Design the shaft of a 400 W servo motor, 20,000 a year. Stations are in mm from the mounting face, plus toward the customer.

- +30 to 0: customer's coupling, 14 h6, key 5 x 5 x 22.5 flush with the end, M5 thread 10 deep
- -5.7 to -16.7: bearing, bore 15, pressed on from the front
- -22 to -60: rotor packs, bore 16, pressed on from the rear
- -72 to -96.1: passes a 19 bore without touching
- -96.4 to -102.9: brake hub, bore 14, slid on over a 4 x 4 x 8 key; it needs a shoulder in front
- -103 to -111: bearing, bore 12, with a shoulder in front and a 1 mm circlip behind
- -113.5 to -117.5: encoder hub, bore 6, with a shoulder and an M3 end screw

Loads are 245 N radial at +15, 98 N axial either way, 3.67 N m at the rotor and 2.1 N m at the brake. Top speed is 5000 rpm.

Parts arrive from both ends, so the diameters fall away on both sides of one 19 mm collar between front bearing and rotor. C45 bar is turned, the keyways are milled, and the journals are ground between centres.

Bending peaks beside the front bearing, where the relief leaves 14.6 mm: about 6.1 N m gives 20 MPa, so the bores settle the diameters and strength doesn't.

The bearing seats are 0.01 mm over their bores. The rotor seat is 16.03 mm with a straight knurl that bites into the packs. Behind it the shaft drops to 15.5 mm, which clears the 19 mm bore by 1.75 mm and forms the brake hub's shoulder. The hub seat is 13.98 mm, so the hub slides on by hand.

Reliefs 0.2 mm deep at the bearing, rotor and hub shoulders let the grinding wheel or the knurl run out and the parts seat squarely. Both keyways lie on one side, for one milling set-up, and are 0.02 mm narrow to grip their keys.

CAD program (FreeCAD, mm):

```python
"""Shaft."""

import FreeCAD as App
import Part
from FreeCAD import Vector

LEAD_IN = 0.3
HOUSING_REAR = -113
SEAT_FLOOR = -4.7
FRONT_BEARING, REAR_BEARING = (15, 35, 11, 21.4), (12, 28, 8, 17.1)
WAVE_GAP = 1
FRONT_BEARING_Z = SEAT_FLOOR - WAVE_GAP - FRONT_BEARING[2]
REAR_BEARING_Z = HOUSING_REAR + 2
STACK_FRONT = -22
STACK_L = 38
STACK_REAR = STACK_FRONT - STACK_L
CORE_BORE = 16
SHAFT_D = 14
SHAFT_END = 30
KEY_W = 5
KEY_L = 22.5
KEYWAY_DEPTH = 3
END_TAP_D, END_TAP_DEPTH = 5, 10
COLLAR_D, WAIST_D, HUB_SEAT_D, STUB_D = 19, 15.5, 14, 6
JOURNAL_FIT, CORE_FIT, SLIP_FIT, STUB_FIT, KEY_FIT = 0.01, 0.03, 0.02, 0.01, 0.02
RELIEF_W, RELIEF_DEPTH = 1.1, 0.2
CIRCLIP_GROOVE_W = 1.1
REAR_GROOVE_D = 11.5
STUB_FROM, STUB_END, STUB_TAP_DEPTH = -113.5, -117.5, 7
BRAKE_SEAT_Z = 10
HUB_L = 6.5
HUB_KEY_W = 4
HUB_KEY_L = 8
HUB_KEYWAY_DEPTH = 2.5
PLATE_Z = HOUSING_REAR + BRAKE_SEAT_Z
HUB_Z = PLATE_Z + 0.1  # between a shoulder of the shaft and the rear bearing's inner ring


def turned(points):
    """A turned body; the points of its closed outline are radius and z."""
    corners = [Vector(r, 0, z) for r, z in points]
    face = Part.Face(Part.makePolygon(corners + corners[:1]))
    return face.revolve(Vector(0, 0, 0), Vector(0, 0, 1), 360)


def ring(z, outside, bore, width):
    base = Vector(0, 0, z)
    return Part.makeCylinder(outside / 2, width, base).cut(Part.makeCylinder(bore / 2, width, base))


SHAFT_STEPS = [(SHAFT_D, 0), (FRONT_BEARING[0] + JOURNAL_FIT, FRONT_BEARING_Z), (COLLAR_D, STACK_FRONT), (CORE_BORE + CORE_FIT, STACK_REAR),
               (WAIST_D, HUB_Z + HUB_L), (HUB_SEAT_D - SLIP_FIT, PLATE_Z), (REAR_BEARING[0] + JOURNAL_FIT, STUB_FROM), (STUB_D - STUB_FIT, STUB_END)]
TURNED_ONLY = (COLLAR_D, CORE_BORE + CORE_FIT, WAIST_D)  # the rotor's seat has a straight knurl, whose crests bite into the two packs
SHAFT_GROOVES = [(FRONT_BEARING[0] - 2 * RELIEF_DEPTH, FRONT_BEARING_Z, RELIEF_W), (CORE_BORE - 2 * RELIEF_DEPTH, STACK_FRONT - RELIEF_W, RELIEF_W),
                 (HUB_SEAT_D - 2 * RELIEF_DEPTH, HUB_Z + HUB_L - RELIEF_W, RELIEF_W),
                 (REAR_BEARING[0] - 2 * RELIEF_DEPTH, PLATE_Z - RELIEF_W, RELIEF_W), (REAR_GROOVE_D, REAR_BEARING_Z - CIRCLIP_GROOVE_W, CIRCLIP_GROOVE_W)]
HUB_KEY_Z = PLATE_Z + 0.8 + HUB_KEY_L / 2


def shaft_outline(stock=0):
    """Radius and station along the shaft; each seat has a lead-in. stock lies on the seats until they are ground."""
    end, front, collar, core, waist, hub, rear, stub = [d / 2 + stock * (d not in TURNED_ONLY) for d, _ in SHAFT_STEPS]
    z, c = [station for _, station in SHAFT_STEPS], LEAD_IN
    return [(end - 0.5, SHAFT_END), (end, SHAFT_END - 0.5), (end, z[0]), (front, z[0] - 1), (front, z[1]), (collar, z[1]), (collar, z[2]),
            (core, z[2]), (core, z[3]), (waist, z[3] - 1.5), (waist, z[4]), (hub, z[4]), (hub, z[5] + c), (hub - c, z[5]),
            (rear, z[5]), (rear, z[6] + c), (rear - c, z[6]), (stub, z[6]), (stub, z[7] + c), (stub - c, z[7])]


def key_outline(x, width, length, z):
    r = width / 2
    low, high = z - length / 2 + r, z + length / 2 - r
    a, b, c, d = Vector(x, -r, low), Vector(x, r, low), Vector(x, r, high), Vector(x, -r, high)
    edges = [Part.Arc(a, Vector(x, 0, low - r), b).toShape(), Part.LineSegment(b, c).toShape(),
             Part.Arc(c, Vector(x, 0, high + r), d).toShape(), Part.LineSegment(d, a).toShape()]
    return Part.Face(Part.Wire(edges))


shaft = turned([(0, SHAFT_END), *shaft_outline(), (0, STUB_END)])
for d, z, width in SHAFT_GROOVES:
    shaft = shaft.cut(ring(z, COLLAR_D + 1, d, width))
shaft = shaft.cut(key_outline(SHAFT_D / 2 - KEYWAY_DEPTH, KEY_W - KEY_FIT, 2 * KEY_L, SHAFT_END).extrude(Vector(KEY_W, 0, 0)))
shaft = shaft.cut(key_outline(HUB_SEAT_D / 2 - HUB_KEYWAY_DEPTH, HUB_KEY_W - KEY_FIT, HUB_KEY_L, HUB_KEY_Z).extrude(Vector(HUB_KEY_W, 0, 0)))
for z, way, d, depth in ((SHAFT_END, -1, END_TAP_D, END_TAP_DEPTH), (STUB_END, 1, 3, STUB_TAP_DEPTH)):
    core, floor = 0.42 * d, depth + 0.4 * d
    shaft = shaft.cut(turned([(r, z + way * h) for r, h in [(0, 0), (d / 2 + 0.3, 0), (d / 2, 0.5), (d / 2, depth), (core, depth), (core, floor), (0, floor + 0.6 * core)]]))

result = shaft.removeSplitter()
Part.show(result)
```
